Between two plates 26.5 mm apart, a quadcopter's right flank needs a cover against grass that lets two 15 × 5 mm LED strips show, 10,000 a year. From the body's centre, outboard and aft, slots of 2.3 × 8 mm lie in the lower plate at (17.4, −2) and (13.4, 44) and, 0.7 mm longer, in the upper one at (13.4, −11.65) and (13.4, 40.35); posts 5 mm thick stand at (16.2, ±21.6) and (12.6, 55.2). A circuit board reaches 18.5 mm outboard, 10.5 to 12.1 mm above the lower plate, and a second one 15.3 mm, 16.9 to 18.5 mm above it. Arms and their clamp fill the lowest 9 mm from −29 to −16 (to −11 when the front arms are swung forward into an X) and, slanting aft, from 10 to 27 at the cover, each with three 1.8 mm leads on top, and 15 × 2 mm straps cross under the upper plate at 0.5 and 39. The strips are centred at 0.7 and 38 aft, 5.4 and 15 mm up, each behind a clear lens that is glued inside the cover, fills its windows and leads the light to them; other parts begin at −29.55 and 62.5. It bears no flight load.

No flight load passes here, so the panel needs no screws: four tabs, 6 × 1.8 × 1.5 mm, stand in the plates' slots, and the plates trap it. It is injection moulded in unfilled PA6, which gives in a knock, with a 1.4 mm wall.

The wall stands 22.5 mm out beside the posts and draws in to 17.5 mm between them. Low down, a sill comes out to 21.3 mm there, which clears the lower circuit board by about 1 mm. The lower edge steps over the arms, with notches 4.2 mm high above the clamp for the motor leads. A small flap closes the gap along the rear arm's front edge.

Behind the front arm and behind the rear one, the steps leave openings about 6 and 7 mm long and 9 mm high, which would let grass in. The cover can't reach down there itself: in front the X needs the room, and behind, a lower edge would strike the slanting arm as the cover slides in from the side. So a block of self-adhesive closed-cell foam on the lower plate fills each, 9 mm high, 5 mm deep and 7 or 8 mm long, pressed in from outside once the cover is on. The front block has two layers: for the X, in which the arm itself fills the lowest 6 mm there, the lower layer comes off and the upper one, 3 mm high, sits on the arm.

The wall's slant passes the front post with a gap of about 0.3 mm; with its two corners 0.4 mm further aft it would touch.

Two slots of 16 × 2.5 mm pass the straps; the rear one has a bevelled floor. Three upright windows and two long ones show the lights. Ledges carry the tabs inboard of the wall, and where the mould's halves slide shut beside them they lean 4°, so that they don't scrape.

The model, in CadQuery:

```python
"""Side panel right. Outboard is -x and aft is +y; the lower plate's top face is at z = 9.5."""

import math
import cadquery as cq

DRAFT, SHUT_OFF = 1.0, 4.0  # on a moulding's walls, and where its mould's halves slide shut on each other
BOTTOM_Z = 7
BOTTOM_T = 2.5
ARM_T = 6
CLAMP_T = 3
TOP_Z = 36
DECK_Z = BOTTOM_Z + BOTTOM_T
ARM_TOP = DECK_Z + ARM_T
CLAMP_TOP = ARM_TOP + CLAMP_T
PANEL_WALL, PANEL_FRONT, PANEL_BACK, PANEL_ROOT = 1.4, -29.2, 62.2, 12.5
PANEL_PLAN = [(17.3, -32), (17.3, -26.4), (22.5, -21.2), (22.5, -12), (17.5, -8), (17.5, 6), (22.5, 10), (22.5, 23.8), (17.3, 29), (17.3, 65)]  # the front slant clears the post by 0.3
SILL = [(21.3, 0), (21.3, 22), (16.5, 27.5)]
WIRE_NOTCH_Z = 22.7
PANEL_SIDE = [(PANEL_FRONT, TOP_Z), (PANEL_FRONT, CLAMP_TOP), (-26.5, CLAMP_TOP), (-26, WIRE_NOTCH_Z), (-12.5, WIRE_NOTCH_Z), (-12.2, CLAMP_TOP), (-10.5, ARM_TOP + 0.3), (-10.3, DECK_Z),
              (9.5, DECK_Z), (10, CLAMP_TOP), (12.5, CLAMP_TOP), (13, WIRE_NOTCH_Z), (26, WIRE_NOTCH_Z), (26.5, CLAMP_TOP), (33, CLAMP_TOP + 0.2), (34, DECK_Z),
              (PANEL_BACK, DECK_Z), (PANEL_BACK, TOP_Z)]  # foam blocks fill what the steps leave open behind the arms
PANEL_FLAP, FLAP_TOP = [(20.5, 8), (22, 8), (29, 16.5), (27.8, 17.6), (20.5, 10.3)], 15.2
GROOVES_Z, GROOVE_W, GROOVE_DEEP = (24, 26.6, 29.2), 1, 0.5
SILL_STEP = [(-9.5, DECK_Z - 1), (7.5, DECK_Z - 1), (7.5, 15.2), (-9.5, 15.2)]
STRAP_W, STRAP_H, STRAP_LEAD_IN, STRAP_SLOTS = 16, 2.5, 0.45, [(0.5, TOP_Z), (39, 34.6)]  # for battery straps to 15 x 2: middle and upper edge
PANEL_FACET = [(37, 31), (52, 31), (57, 26), (57, 15), (53, 12), (48, 17), (48, 25), (44.5, 29)]
CHEVRON_Y, CHEVRON_PITCH, CHEVRON_W, CHEVRON_Z = 1.5, 3.8, 1.7, (18, 24)
DASHES = [[(31, 26.2), (37, 26.2), (36, 28), (31, 28)], [(38.5, 24.4), (43.5, 21), (45, 22.2), (40, 25.8)]]
TAB_L, TAB_T, TAB_H, LEDGE_T = 6, 1.8, 1.5, 1.4  # tabs trap each panel between the plates
TOP_TABS, FOOT_TABS = [(PANEL_ROOT, -12), (PANEL_ROOT, 40)], [(16.5, -2), (PANEL_ROOT, 44)]


def anticlockwise(points):
    return list(points) if sum(a[0] * b[1] - b[0] * a[1] for a, b in zip(points, [*points[1:], points[0]])) > 0 else list(points)[::-1]


def grown(points, by):
    """The polygon with each side moved outward."""
    points, out = anticlockwise(points), []
    for a, b, c in zip([points[-1], *points], points, [*points[1:], points[0]]):
        m, n = (cq.Vector(q[1] - p[1], p[0] - q[0]).normalized() for p, q in ((a, b), (b, c)))
        shift = (m + n) * (by / (1 + m.dot(n)))
        out.append((b[0] + shift.x, b[1] + shift.y))
    return out


def drafted(points, x, depth, draft=DRAFT):
    """A polygon extruded with draft and sharp corners: it narrows as it leaves its plane."""
    foot = [cq.Vector(x, *p) for p in anticlockwise(points)]
    top = [cq.Vector(x + depth, *p) for p in grown(points, -depth * math.tan(math.radians(draft)))]
    walls = [[foot[k - 1], foot[k], top[k], top[k - 1]] for k in range(len(foot))]
    faces = [cq.Face.makeFromWires(cq.Wire.makePolygon(f, close=True)) for f in (foot, top, *walls)]
    return cq.Workplane(obj=cq.Solid.makeSolid(cq.Shell.makeShell(faces)))


def box_points(u, v, width, height):
    return [(u - width / 2, v - height / 2), (u + width / 2, v - height / 2), (u + width / 2, v + height / 2), (u - width / 2, v + height / 2)]


def side(x):
    return cq.Workplane("YZ", origin=(x, 0, 0))


def panel_bulk(inset):
    """All that lies inboard of the panel's outer face, or of a face so far inside it."""
    plan = grown([(0, -40), (PANEL_PLAN[0][0], -40), *PANEL_PLAN[1:-1], (PANEL_PLAN[-1][0], 70), (0, 70)], -inset)
    sill = grown([(0, -5), (SILL[0][0], -5), *SILL[1:], (0, SILL[-1][1])], -inset)
    return (
        cq.Workplane("XY").polyline(plan).close().extrude(45)
        .union(cq.Workplane("XZ").polyline(sill).close().extrude(15, both=True))
    )


def panel_silhouette():
    return drafted(PANEL_SIDE, PANEL_ROOT + TAB_T, 20, 0.6)


CHEVRONS = [box_points(CHEVRON_Y + k * CHEVRON_PITCH, sum(CHEVRON_Z) / 2, CHEVRON_W, CHEVRON_Z[1] - CHEVRON_Z[0]) for k in (-1, 0, 1)]


def strap_lead_in(way):
    """The bevel on the floor of the rear strap slot, outside (1) or inside (-1)."""
    (y, top), face = STRAP_SLOTS[-1], PANEL_PLAN[-1][0] - PANEL_WALL * (way < 0)
    floor = top - STRAP_H
    return (
        cq.Workplane("XZ", origin=(0, y, 0))
        .polyline([(face - way * STRAP_LEAD_IN, floor), (face, floor - STRAP_LEAD_IN), (face, floor)]).close()
        .extrude(STRAP_W / 2, both=True)
    )


def side_panel():
    grooves = side(PANEL_ROOT).polyline(PANEL_FACET).close().extrude(12)
    for z in GROOVES_Z:
        for y0, y1 in ((-26, -11.5), (12.5, 28)):
            grooves = grooves.union(drafted(box_points((y0 + y1) / 2, z, y1 - y0, GROOVE_W - 0.3), PANEL_ROOT, 12, -DRAFT))
    grooves = grooves.union(drafted(SILL_STEP, PANEL_ROOT, 12, -DRAFT)).cut(panel_bulk(GROOVE_DEEP))

    panel = panel_bulk(0).cut(panel_bulk(PANEL_WALL)).intersect(panel_silhouette()).cut(grooves)
    for window in (*[box_points(y, top - STRAP_H / 2, STRAP_W, STRAP_H) for y, top in STRAP_SLOTS], *DASHES):
        panel = panel.cut(side(PANEL_ROOT).polyline(window).close().extrude(12))
    panel = panel.cut(strap_lead_in(1)).cut(strap_lead_in(-1))
    for window in CHEVRONS:
        panel = panel.cut(drafted(window, 17, 6, -DRAFT))
    panel = panel.union(panel_flap())
    for tabs, z, out in ((TOP_TABS, TOP_Z, 1), (FOOT_TABS, DECK_Z, -1)):
        for x, y in tabs:
            tab = box_points(y, z + out * (TAB_H - LEDGE_T) / 2, TAB_L, TAB_H + LEDGE_T)
            panel = panel.union(panel_ledge(x, y, z)).union(side(x).polyline(tab).close().extrude(TAB_T))
    return panel


def flap_silhouette():
    return drafted([(0, DECK_Z), (30, DECK_Z), (30, FLAP_TOP), (0, FLAP_TOP)], PANEL_ROOT + TAB_T, 20, 0.6)


def panel_flap():
    """It lies along the rear arm's front edge."""
    return (
        cq.Workplane("XY", origin=(0, 0, DECK_Z))
        .polyline(PANEL_FLAP).close()
        .extrude(FLAP_TOP - DECK_Z)
        .intersect(flap_silhouette())
    )


def panel_ledge(x, y, z):
    """It carries a tab inboard of the wall."""
    return (
        drafted(box_points(y, z, TAB_L, 4 * LEDGE_T), x + TAB_T, 12, -SHUT_OFF)
        .intersect(drafted(box_points(y, z, 2 * TAB_L, 2 * LEDGE_T), x + TAB_T, 12, -DRAFT))
        .intersect(panel_silhouette())
        .intersect(panel_bulk(PANEL_WALL / 2))
    )


piece = side_panel()

result = piece.mirror("YZ")
```
